- We need 5,000 hoods a year for a 40 g indoor quadcopter. The hood covers the electronics and holds the camera unit, which must come out undamaged.
- Coordinates from the craft's centre at floor level, nose to -x, z up.
- Fixing points: posts at (-18.4, 0) and (0, ±18.4), tops at z 22.5, ringed by 5 mm grommets to press down flush; M1.4 x 6 screws with 3.6 mm heads, at least 3.5 mm into the post.
- Camera: lens 10 mm across, on a 9.5 mm round holder. Its line of sight rises 20 degrees forward through (-7.4, 0, 35.3). The lens starts 0.6 mm ahead of that point, and 1.6 mm behind it the holder steps out to a base 11.2 mm wide and 10 high. Two boards, 14 mm wide and 13 high, lie 6 to 10 mm behind that point, and a plug reaches 16.3 mm behind.
- Aerial: 2.8 mm sleeve at y 0, sloping 45 degrees down rearward to x 28, z 24.1.
- Keep clear of four duct lips, radius 18.2 about (±23, ±23), top z 24.5, and of a screw head at (18.4, 0), up to z 23.6.
- Top no higher than z 55.
- Falls: 3 m, also upside down.

A soft hood can absorb falls and hold the camera without a bracket, so I choose TPU, injection moulded over a core. Walls are 0.9 mm and the roof about 1 mm, which keeps the weight up high small.

A 9.2 mm collar, 11.2 mm outside, stretches 9 % over the 10 mm lens and closes on the 9.5 mm holder. It needs the mould's only slide. Inside, two fins seat the holder, two more stand 13.6 mm apart to grip the 14 mm boards, and four in the tail leave 2.4 mm for the 2.8 mm aerial sleeve. All run upward with draft, so they leave the core straight.

The low skirt follows the ducts at radius 18.5, 0.3 mm clear of their lips, out to the nose and two side ears. The screw seats are at z 24.9, so a 6 mm screw enters its post by 3.6 mm. An arch under the tail clears the rear screw and lets the aerial out. The top is at z 49.1.

CAD program (FreeCAD, mm):

```python
"""Canopy."""

import FreeCAD as App
import Part
from FreeCAD import Vector
from math import acos, atan2, comb, cos, exp, hypot, radians, sin, sqrt, tan

MOTOR_XY = 23
HOLE_PITCH = 26  # whoop board pattern, 26 x 26, turned 45 degrees
POST_R = HOLE_PITCH / sqrt(2)
DRAFT = 1
SHUT_DRAFT = 3.5
POST_Z1 = 22.5
CANOPY_WALL, CANOPY_ROOF = 0.9, 1
HOOD = [  # height, then (x, half width) of the front corner, the shoulder, the tail's root and the tail's end
    (22.0, (-11.3, 10.1), (3.2, 13.2), (17.8, 3.8), (33.2, 2.7)),
    (27.0, (-10.0, 10.1), (3.2, 12.6), (17.0, 3.8), (28.8, 2.8)),
    (31.5, (-8.8, 9.9), (3.3, 12.0), (15.2, 3.9), (24.8, 2.9)),
    (36.0, (-7.6, 9.8), (3.6, 11.4), (12.6, 4.6), (20.4, 3.1)),
    (40.5, (-6.3, 9.7), (4.1, 10.8), (10.4, 5.7), (16.2, 3.6)),
    (44.0, (-5.2, 9.6), (4.5, 10.3), (9.1, 6.5), (12.7, 4.1)),
    (46.3, (-4.2, 9.1), (4.6, 9.6), (8.1, 6.7), (10.3, 4.2)),
    (47.8, (-2.8, 8.3), (4.2, 8.6), (6.8, 6.4), (8.1, 3.9)),
    (48.7, (-1.4, 7.3), (3.6, 7.5), (5.5, 5.7), (6.2, 3.4)),
    (49.1, (-0.2, 6.4), (3.0, 6.5), (4.3, 5.0), (4.7, 2.9)),
]
HOOD_BLENDS = (2.6, 1.5, 1.6, 2)
COVE_REACH, COVE_SHARE, COVE_H = 4, 0.55, 0.8  # the hood flares into the skirt, over a share of the room that the ducts leave
SKIRT_R, EAR_TIP_R, NOSE_X, NOSE_CORNER_R, SKIRT_EDGE_R = 18.5, 2.8, -21.4, 1.6, 0.6
SKIRT_PEAK, SKIRT_PEAK_X, SKIRT_SLOPE = 30, -3, 14
ARCH_X, ARCH_Z0, ARCH_Z1, ARCH_R, TAIL_X = 15.3, 29.8, 31.3, 3, 24.4
SCREW_SEAT_Z, SCREW_SEAT_D, SCREW_HOLE, SCREW_BOSS_D = 24.9, 4.2, 1.6, 5.8  # seats under the heads
CANOPY_POSTS = ("left", "front", "right")
COLLAR_D, COLLAR_BORE, COLLAR_IN, COLLAR_OUT = 11.2, 9.2, 1.6, 0.8  # it stretches over the lens and closes on the holder behind it
SOFT_GRIP, FIN_T, FIN_DRAFT = 0.2, 0.8, 0.6  # the soft collar and the fins inside the hood are drawn so far into what they hold
SEAT_FIN_Y, SEAT_FIN_L, BOARD_FIN_X, BOARD_FIN_Z, ANTENNA_FIN_XS = 5.3, 8.5, 0.3, 26.5, (17.5, 20.5)
CAMERA_AT, CAMERA_TILT = (-7.4, 0, 35.3), 20
HOLDER_BASE = 11.2
VIDEO_W = 14
SLEEVE_OD = 2.8
TILT_COS, TILT_SIN = cos(radians(CAMERA_TILT)), sin(radians(CAMERA_TILT))
CAMERA = App.Placement(Vector(*CAMERA_AT), App.Rotation(Vector(0, -1, 0), Vector(TILT_SIN, 0, TILT_COS), Vector(-TILT_COS, 0, TILT_SIN), "ZXY"))
POSTS = {"rear": (POST_R, 0), "left": (0, -POST_R), "front": (-POST_R, 0), "right": (0, POST_R)}


def lean(height, angle=DRAFT):
    """How far a drafted wall moves sideways over a height."""
    return height * tan(radians(angle))


def polygon(points):
    """A closed wire through the points."""
    return Part.makePolygon(points + points[:1])


def turned(points):
    """A solid of revolution about Z through (radius, height) points."""
    profile = Part.Face(polygon([Vector(r, 0, z) for r, z in points]))
    return profile.revolve(Vector(0, 0, 0), Vector(0, 0, 1), 360)


def slab(points, reach):
    """A solid with an outline of (x, z) points that reaches equally far to both sides of y = 0."""
    profile = Part.Face(polygon([Vector(x, -reach, z) for x, z in points]))
    return profile.extrude(Vector(0, 2 * reach, 0))


def halved(rows):
    """Rows with one more between each two, on a smooth curve: a loft then keeps to them."""
    ends = [[2 * a - b for a, b in zip(rows[0], rows[1])], *rows, [2 * a - b for a, b in zip(rows[-1], rows[-2])]]
    return sorted(rows + [[(9 * (b + c) - a - d) / 16 for a, b, c, d in zip(*ends[k:k + 4])] for k in range(len(rows) - 1)])


def skirt_top(x, y):
    return SKIRT_PEAK - lean(hypot(x - SKIRT_PEAK_X, y), SKIRT_SLOPE)


def cove(point, z):
    """A point of the hood's outline, moved outward as it nears the skirt."""
    room = hypot(abs(point.x) - MOTOR_XY, abs(point.y) - MOTOR_XY) - SKIRT_R
    reach = min(COVE_REACH, COVE_SHARE * max(room - SKIRT_EDGE_R, 0)) * (point.x < ARCH_X)
    shift = reach / (1 + exp((z - skirt_top(point.x, point.y)) / COVE_H + 0.5))
    return point * (1 + shift / point.Length)


def hood_section(row, inset, drop):
    """The hood's outline at one height: a curve round each corner, from the middle of one side to that of the next."""
    z, *sizes = row
    half = [(x + way * inset, w - inset) for x, w, way in zip(sizes[::2], sizes[1::2], (1, -0.4, -0.5, -1.3))]
    corners = [Vector(x, -w, 0) for x, w in half] + [Vector(x, w, 0) for x, w in reversed(half)]
    points = []
    for k, (corner, blend) in enumerate(zip(corners, HOOD_BLENDS + HOOD_BLENDS[::-1])):
        before, after = corners[k - 1] - corner, corners[(k + 1) % len(corners)] - corner
        near = [corner + side * (min(blend - inset, 0.3 * side.Length) / side.Length) for side in (before, after)]
        poles = (corner + before * 0.5, near[0], corner, near[1], corner + after * 0.5)
        for t in (0, 0.25, 0.5, 0.75):
            point = Vector(0, 0, 0)
            for i, pole in enumerate(poles):
                point = point + pole * float(comb(4, i) * t ** i * (1 - t) ** (4 - i))
            points.append(point)
    coved = [cove(point, z + inset / 2) + Vector(0, 0, z - drop) for point in points]
    curve = Part.BSplineCurve()
    curve.interpolate(Points=coved, PeriodicFlag=True, Parameters=[float(k) for k in range(len(coved) + 1)])
    return Part.Wire([curve.toShape()])


def hood(inset=0):
    """The hood's outside or, with an inset, the room in it."""
    rows = halved(halved([[z, *(size for corner in half for size in corner)] for z, *half in HOOD]))
    low, top = HOOD[0][0], HOOD[-1][0]
    sections = [hood_section(row, inset, inset * CANOPY_ROOF / CANOPY_WALL * (row[0] - low) / (top - low)) for row in rows]
    return Part.makeLoft(sections, True, False, False, 8)


def skirt_outline(inset, z):
    """The skirt's outline at one height: arcs round the ducts, the ears and the nose's corners, with lines between them."""
    duct_r, ear_r, corner_r = SKIRT_R + inset, EAR_TIP_R - inset, NOSE_CORNER_R - inset
    ear, rear_duct, front_duct = Vector(0, POST_R, z), Vector(MOTOR_XY, MOTOR_XY, z), Vector(-MOTOR_XY, MOTOR_XY, z)
    span = rear_duct - ear
    angle = atan2(span.y, span.x) + acos((duct_r + ear_r) / span.Length)
    normal = Vector(cos(angle), sin(angle), 0)
    tip, root = ear + normal * ear_r, rear_duct - normal * duct_r
    end = ARCH_X + 1
    to_tail = Vector(end - MOTOR_XY, -sqrt(SKIRT_R ** 2 - (MOTOR_XY - end) ** 2), 0)
    tail = rear_duct + to_tail * (duct_r / SKIRT_R)
    corner_x = NOSE_X + inset + corner_r
    corner = Vector(corner_x, MOTOR_XY - sqrt((duct_r + corner_r) ** 2 - (corner_x + MOTOR_XY) ** 2), z)
    bend = front_duct + (corner - front_duct) * (duct_r / (duct_r + corner_r))
    nose = Vector(NOSE_X + inset, corner.y, z)
    arcs = [  # centre, start, end
        (rear_duct, tail, root),
        (ear, tip, Vector(-tip.x, tip.y, z)),
        (front_duct, Vector(-root.x, root.y, z), bend),
        (corner, bend, nose),
    ]
    arcs = arcs + [tuple(Vector(p.x, -p.y, z) for p in (centre, last, first)) for centre, first, last in reversed(arcs)]
    edges = []
    for k, (centre, first, last) in enumerate(arcs):
        middle = first + last - centre * 2
        edges.append(Part.Arc(first, centre + middle * ((first - centre).Length / middle.Length), last).toShape())
        following = arcs[(k + 1) % len(arcs)][1]
        if (following - last).Length > 1e-6:
            edges.append(Part.LineSegment(last, following).toShape())
    return Part.Wire(edges)


def skirt(inset=0):
    """The low flange that follows the ducts out to the nose and the two ears or, with an inset, the room under it."""
    base, peak = POST_Z1 - inset / 2, SKIRT_PEAK - inset
    height = peak - base + 1
    flange = Part.makeLoft([skirt_outline(inset, base), skirt_outline(inset + lean(height), base + height)], True, True)
    reach = (peak - base) / tan(radians(SKIRT_SLOPE))
    roof = turned([(0, base - 1), (reach, base - 1), (reach, base), (0, peak)])
    flange = flange.common(roof.translated(Vector(SKIRT_PEAK_X, 0, 0))).removeSplitter()
    if not inset:
        edges = [edge for edge in flange.Edges if all(base + 1 < corner.Z < peak - 1 for corner in edge.Vertexes) and edge.CenterOfMass.x < ARCH_X]
        flange = flange.makeFillet(SKIRT_EDGE_R, edges)
    return flange


def fin(z, length):
    """An upright fin with a bevelled nose at the origin and a lead-in at its lower end. It runs toward +x, and grows upward with the draft."""
    top, bevel = HOOD[-1][0], 0.25
    sections = []
    for height in (z, top):
        grow = lean(height - z, FIN_DRAFT)
        side, shift = FIN_T / 2 + grow, grow * tan(radians(22.5))
        half = [(-grow, FIN_T / 2 - bevel + shift), (bevel - shift, side), (length + grow, side)]
        sections.append(polygon([Vector(x, -y, height) for x, y in half] + [Vector(x, y, height) for x, y in reversed(half)]))
    body = Part.makeLoft(sections, True, True)
    return body.cut(slab([(-1, z), (1, z), (-1, z + 3)], FIN_T))


def arch():
    """What is open under the tail."""
    reach = 2 * ARCH_X + 5
    opening = slab([(ARCH_X - lean(ARCH_Z0 - POST_Z1 + 1, SHUT_DRAFT), POST_Z1 - 1), (reach, POST_Z1 - 1), (reach, 2 * ARCH_Z1 - ARCH_Z0), (ARCH_X, ARCH_Z0)], 2 * POST_R)
    corner = Vector(ARCH_X, 0, ARCH_Z0)
    return opening.makeFillet(ARCH_R, [edge for edge in opening.Edges if (edge.CenterOfMass - corner).Length < 0.001])


def canopy_outside():
    body = hood().cut(Part.makeBox(120, 120, 10, Vector(-60, -60, POST_Z1 - 10)))
    body = body.fuse(skirt())
    body = body.cut(Part.makeBox(ARCH_X, ARCH_X, ARCH_X, Vector(TAIL_X, -ARCH_X / 2, POST_Z1)))
    body = body.cut(arch())
    collar = turned([(0, -0.6), (COLLAR_D / 2 + lean(COLLAR_OUT + 0.6, 2), -0.6), (COLLAR_D / 2, COLLAR_OUT), (0, COLLAR_OUT)])
    body = body.fuse(collar.transformed(CAMERA.toMatrix()))
    screw = turned([(0, POST_Z1), (SCREW_HOLE / 2, POST_Z1), (SCREW_HOLE / 2, SCREW_SEAT_Z), (SCREW_SEAT_D / 2, SCREW_SEAT_Z), (SCREW_SEAT_D / 2 + lean(SKIRT_PEAK - SCREW_SEAT_Z), SKIRT_PEAK), (0, SKIRT_PEAK)])
    for side in CANOPY_POSTS:
        body = body.cut(screw.translated(Vector(*POSTS[side], 0)))
    return body


def canopy_room():
    """The hollow of hood and skirt, less the screws' bosses and the fins that seat the lens holder and grip the boards' edges and the antenna."""
    low, high = [CAMERA.multVec(Vector(0, y, -COLLAR_IN)) for y in (-SEAT_FIN_L, HOLDER_BASE / 2)]
    top = HOOD[-1][0]
    seat = slab([(-ARCH_X, low.z + 1), (low.x, low.z), (high.x, high.z), (high.x + lean(top - high.z), top), (-ARCH_X, top)], FIN_T)
    foot_y, top_y = FIN_T / 2, FIN_T / 2 + lean(top - POST_Z1, FIN_DRAFT)
    drafted = Part.Face(polygon([Vector(-POST_R, y, z) for y, z in ((-foot_y, POST_Z1), (foot_y, POST_Z1), (top_y, top), (-top_y, top))]))
    seat = seat.common(drafted.extrude(Vector(2 * POST_R, 0, 0)))

    room = hood(CANOPY_WALL).fuse(skirt(CANOPY_WALL))
    boss = turned([(0, POST_Z1 - 1), (SCREW_BOSS_D / 2 - lean(SKIRT_PEAK - POST_Z1), POST_Z1 - 1), (SCREW_BOSS_D / 2, SKIRT_PEAK), (0, SKIRT_PEAK)])
    for side in CANOPY_POSTS:
        room = room.cut(boss.translated(Vector(*POSTS[side], 0)))
    for y in (-SEAT_FIN_Y, SEAT_FIN_Y):
        room = room.cut(seat.translated(Vector(0, y, 0)))
    for x, width, z, length in ((BOARD_FIN_X, VIDEO_W, BOARD_FIN_Z, 8), *((x, SLEEVE_OD, ARCH_Z0 - 0.5, 4) for x in ANTENNA_FIN_XS)):
        grip = fin(z, length).translated(Vector(width / 2 - SOFT_GRIP, 0, 0))
        for angle in (90, 270):
            room = room.cut(grip.rotated(Vector(0, 0, 0), Vector(0, 0, 1), angle).translated(Vector(x, 0, 0)))
    return room


def collar_bore():
    depth = COLLAR_IN + COLLAR_OUT + 0.5
    bore = turned([(0, COLLAR_OUT - depth), (COLLAR_BORE / 2 - lean(depth, FIN_DRAFT), COLLAR_OUT - depth), (COLLAR_BORE / 2, COLLAR_OUT), (0, COLLAR_OUT)])
    return bore.transformed(CAMERA.toMatrix())


def make_canopy():
    return canopy_outside().cut(canopy_room()).cut(collar_bore()).removeSplitter()


result = make_canopy()
Part.show(result)
```
